A patient-lift winch hangs between two brackets on the flat steel web of a column, and one bracket should serve both sides. Datum: the drum's axis, which is level and lies 74 mm from the web. The drum is 70 mm long; each bracket's inner face stands 37 mm from the drum's middle.

On one bracket's outer face sits a gearbox, 100 mm square, with a 30 mm spigot 3 mm long and four M8 screws on an 80 mm square. On the other sits a flange bearing with two M8 screws 71 mm apart, one above the other. The 20 mm shaft passes through both.

When the drum's clutch slips, the rope pulls up with 2.6 kN, and about 1.7 kN of it reaches the bearing's bracket, at the axis. The gearbox's bracket gets less, but also takes 130 N m about the drum's axis, which acts against that force's lever to the web. The column's cover leaves 150 mm from the web. The web is 4 mm thick and open from its other side for screws. 300 a year.

The load lies in the plane of the bracket's face, so a plain folded angle is stiff where it counts. I cut it from 8 mm S235 and fold it once. That thickness also gives M8 threads enough length, so no nuts are needed behind gearbox, bearing or web.

The face is 130 mm high and reaches 130 mm from the web, 20 mm short of the cover. It has a 30.2 mm hole for the spigot and both screw patterns, and it is symmetrical top to bottom, so the same piece turned over fits the other side.

The foot points away from the drum and is 70 mm wide. Its two threads are 96 mm apart: 1.7 kN x 74 mm = 126 N m, or 1.3 kN of pull on a screw. The bend's inner radius is 12 mm, which stays 4 mm clear of the gearbox.

The model, in build123d:

```python
"""Winch cheek, drawn lying on its inner face (z = 0): the drum's axis is z, the web lies at x = -74, and y is upright on the column.

CORE_Y, WEB_Y and WINCH_Y are distances from the column's middle, square to the web.
"""

from collections import namedtuple
from build123d import *

DOWN = (0, 0, -1)
RIGHT = (1, 0, 0)
FOOTED = (Align.CENTER, Align.CENTER, Align.MIN)
CUT, SIDES = Mode.SUBTRACT, (-1, 1)
PITCH = {3: 0.5, 4: 0.7, 5: 0.8, 6: 1.0, 8: 1.25, 10: 1.5, 12: 1.75, 16: 2.0}  # ISO metric coarse


def corners(x, y):
    return [(i * x, j * y) for i in SIDES for j in SIDES]


def level(points, z):
    return [(x, y, z) for x, y in points]


def facing(point, way):
    return Plane(point, z_dir=way).location


Holes = namedtuple("Holes", "points along d depth blind tap pitch sink ream", defaults=(False, 0, 0, 0, False))


def drilled(d, points, depth, along=DOWN, blind=False, ream=False):
    return Holes(points, along, d, depth, blind, ream=ream)


def tapped(m, points, depth, along=DOWN, blind=False, pitch=None):
    pitch = pitch or PITCH[m]
    return Holes(points, along, round(m - pitch + 0.01, 1), depth, blind, m, pitch)


def full_depth(holes):
    return holes.depth + (3 * holes.pitch if holes.blind else 0)


def drill(*patterns):
    """Cuts hole patterns into the part that is being built."""
    for holes in patterns:
        with Locations(*[facing(point, holes.along) for point in holes.points]):
            if holes.tap:
                Cylinder(holes.tap / 2, holes.depth, align=FOOTED, mode=CUT)
            if holes.blind or not holes.tap:
                Cylinder(holes.d / 2, full_depth(holes), align=FOOTED, mode=CUT)
            if holes.sink:
                Cone(holes.sink / 2, holes.d / 2, (holes.sink - holes.d) / 2, align=FOOTED, mode=CUT)
            if holes.blind:
                with Locations((0, 0, full_depth(holes))):
                    Cone(holes.d / 2, 0, 0.3 * holes.d, align=FOOTED, mode=CUT)


CORE_T = 4
CORE_Y = 62
WEB_Y = CORE_T - CORE_Y  # the web's inner face
WINCH_Y = 16
WINCH_T, WINCH_BEND, WINCH_H, WINCH_FOOT, WINCH_NOSE, WINCH_CORNER, WINCH_HOLE = 8, 12, 130, 70, 56, 10, 30.2
WINCH_RISE = WINCH_Y - WEB_Y
GEARBOX_SCREWS = corners(40, 40)
OUTBOARD_SCREWS = [(0, -35.5), (0, 35.5)]
WINCH_FACE_HOLES = tapped(8, level(GEARBOX_SCREWS + OUTBOARD_SCREWS, WINCH_T), WINCH_T)
WINCH_FOOT_HOLES = tapped(8, [(-WINCH_RISE, side * 48, 48) for side in SIDES], WINCH_T, RIGHT)

with BuildPart() as part:
    with BuildSketch(Plane.XZ) as section:
        with Locations((-WINCH_RISE, 0)):
            Rectangle(WINCH_RISE + WINCH_NOSE, WINCH_T, align=Align.MIN)
            Rectangle(WINCH_T, WINCH_FOOT, align=Align.MIN)
        fillet(section.vertices().sort_by_distance((WINCH_T - WINCH_RISE, WINCH_T))[0], WINCH_BEND)
        fillet(section.vertices().sort_by_distance((-WINCH_RISE, 0))[0], WINCH_BEND + WINCH_T)
    extrude(amount=WINCH_H / 2, both=True)
    fillet(part.edges().filter_by(Axis.Z).group_by(Axis.X)[-1], WINCH_CORNER)
    drill(drilled(WINCH_HOLE, [(0, 0, WINCH_T)], WINCH_T), WINCH_FACE_HOLES, WINCH_FOOT_HOLES)

result = part.part
```
